Two cables enter a motor through its side, and nothing 1 mm thick or more may get in below them (IP40). Take x from the joint at the front of the motor's end cap towards the rear, y across, and height from the side wall, which falls away by 1° along x.

- Cables along x: 6.8 mm at y = −3.4 and 5.8 mm at y = 3.9, both centred 6.5 mm high
- A rigid clamp presses them down from above, in a channel 15.2 mm wide at the wall and 5.5 mm high, whose sides lean in by 1°
- Hexagonal collars on the cables begin at x = 3.2 and hang down to 2.05 mm above the wall
- The wall ends at x = 4.5 in an opening 12 mm wide at that edge, which widens by 2° a side towards the rear; insulation lies 2.3 mm below the wall's outer face
- It must stay in place by itself while the cables are laid
- Oil mist and a warm motor; 30,000 a year

A saddle does the sealing. It fills the clamp's channel for the first 3 mm, stops short of the collars, and has a round groove for each cable. The grooves lie 0.6 mm higher than the cables will, so the clamp squeezes the rubber under the larger cable from 3.7 to 3.1 mm.

Nitrile rubber stands oil and the motor's warmth, and it moulds in a simple shut tool parted under the saddle.

To stay put during assembly, a tongue 1.8 mm thick runs on under the collars, 0.25 mm clear of them, and turns down over the wall's edge as a hook. The hook is 12.6 mm wide, and the opening grows from 12 mm at the wall's edge to 12.13 mm at the hook's back. A hook of 12.13 mm would be squeezed by 0.13 mm at most, less than the ±0.2 mm by which a moulded rubber width of this size commonly varies, so some hooks would be loose and the grommet could drop off before the cables are laid. At 12.6 mm the squeeze is 0.47 to 0.6 mm; even a hook that comes out at 12.4 mm is squeezed by at least 0.27 mm, and wedges without glue. It reaches 1.8 mm down, 0.5 mm short of the insulation. The underside follows the wall's 1° slope, so the saddle bears along its whole length.

CAD program (OpenSCAD, mm):

```openscad
// Grommet. A saddle under both cables. It lies on the end cap's wall, and its hook wedges in the window, over the sill.

$fn = 96;

DRAFT = 1;
CORE_DRAFT = 2;
NOTCH_W = 12;
SILL_H = 4.5;
CAP_L = 28.5;
CAP_W = 28;
CAP_H = 14;
CAP_ROOM_W = 15.2;
CLAMP_L = 3;
SADDLE_H = 5.5;
CABLE_GRIP = 0.6;
HOOK_T = 1.8;
HOOK_TIGHT = 0.47;  // over the window's width at the hook's back; more than a moulded width varies
CABLE_H = 6.5;
SIGNAL_D = 6.8;
SIGNAL_SIDE = 3.4;
POWER_D = 5.8;
POWER_SIDE = -3.9;
eps = 0.01;

function lean(height, degrees = DRAFT) = height * tan(degrees);

CABLE_SEATS = [[-SIGNAL_SIDE, SIGNAL_D], [-POWER_SIDE, POWER_D]];

module below_side_seat() {
    rotate([0, DRAFT, 0])
        translate([-1, -CAP_W / 2, -CAP_H])
            cube([CAP_L, CAP_W, CAP_H]);
}

module saddle_section() {
    bottom = CAP_ROOM_W / 2;
    top = bottom - lean(SADDLE_H + 1);
    polygon([[-bottom, -1], [bottom, -1], [top, SADDLE_H], [-top, SADDLE_H]]);
}

module saddle() {
    difference() {
        rotate([90, 0, 90])
            linear_extrude(SILL_H + HOOK_T)
                difference() {
                    saddle_section();
                    for (seat = CABLE_SEATS)
                        translate([seat[0], CABLE_H + CABLE_GRIP])
                            circle(d = seat[1]);
                }
        translate([CLAMP_L, -CAP_W / 2, HOOK_T])
            cube([CAP_L, CAP_W, CAP_H]);
        below_side_seat();
    }
}

module hook() {
    width = NOTCH_W + 2 * lean(HOOK_T, CORE_DRAFT) + HOOK_TIGHT;
    translate([SILL_H, -width / 2, -HOOK_T])
        cube([HOOK_T, width, HOOK_T + eps]);
}

union() {
    saddle();
    hook();
}
```
